- Job: the bar inside a padded side support that a standing rider leans on.
- Datum: the support's hinge axis, on the truck's centreline; x forward, y left, z up.
- Root: joined to a steel hub whose flat face, 76 mm in diameter, looks left at y = 95.5, centred on x = 0, z = 0. From its middle a round neck, 21.8 mm in diameter, stands out 10 mm and goes into the bar's end.
- Pads: they run level from x = -140 to -524 at y = 283, z = 107. At their thin end they are 50 high and 42 thick, with the bar inside.
- Two steel sleeves of 12 mm, lying along y, cross the bar at x = -290 and x = -465 to take the pads' screws.
- Load: 900 N down at x = -378.
- Indoors, beside feet and bags.
- 300 a year.

The bar must go out from the hub, turn back and climb to the pads. One bent tube does that with a single weld at the hub.

The hub end is worst. The load twists it with 900 × 0.378 = 340 N m and bends it with 900 × 0.1875 = 169 N m. In a 28 × 3 mm tube these combine to 254 MPa, against the 355 of S355. A 25 × 3 tube would reach about 332 MPa, too close to yield.

Both bends have a 56 mm centreline radius, twice the diameter. About 59 mm of straight tube is left between them for the bender's clamp.

The tube ends at x = -492, beyond the second sleeve and inside the pad. Holes of 12.2 mm pass the sleeves sideways through the tube, which takes metal from near the neutral axis and leaves the top and bottom whole.

The part in CadQuery (millimetres):

```python
"""Left rail."""

import cadquery as cq

CHEEK_T = 20
CHEEK_Y = 60
FRICTION_T = 1.5
HUB_Y = CHEEK_Y + CHEEK_T + FRICTION_T
HUB_T = 14
RAIL_D, RAIL_WALL, RAIL_R, RAIL_Y, RAIL_KNEE, RAIL_END = 28, 3, 56, 283, (-92, 107), -492
RAIL_START = HUB_Y + HUB_T
PAD_ROOT = -140
PAD_SCREWS = (150, 325)
PAD_SLEEVE = 12


def rail_corners(side):
    return [
        cq.Vector(0, side * RAIL_START, 0),
        cq.Vector(0, side * RAIL_Y, 0),
        cq.Vector(RAIL_KNEE[0], side * RAIL_Y, RAIL_KNEE[1]),
        cq.Vector(RAIL_END, side * RAIL_Y, RAIL_KNEE[1]),
    ]


side = 1

run = cq.Wire.makePolygon(rail_corners(side)).fillet(RAIL_R)

tube = (
    cq.Workplane("ZX", origin=rail_corners(side)[0].toTuple())
    .circle(RAIL_D / 2)
    .circle(RAIL_D / 2 - RAIL_WALL)
    .sweep(run, transition="transformed")
)

bores = (
    cq.Workplane("ZX", origin=(PAD_ROOT, side * RAIL_Y, RAIL_KNEE[1]))
    .pushPoints([(0, -u) for u in PAD_SCREWS])
    .circle((PAD_SLEEVE + 0.2) / 2)
    .extrude(RAIL_D, both=True)
)

result = tube.cut(bores)
```
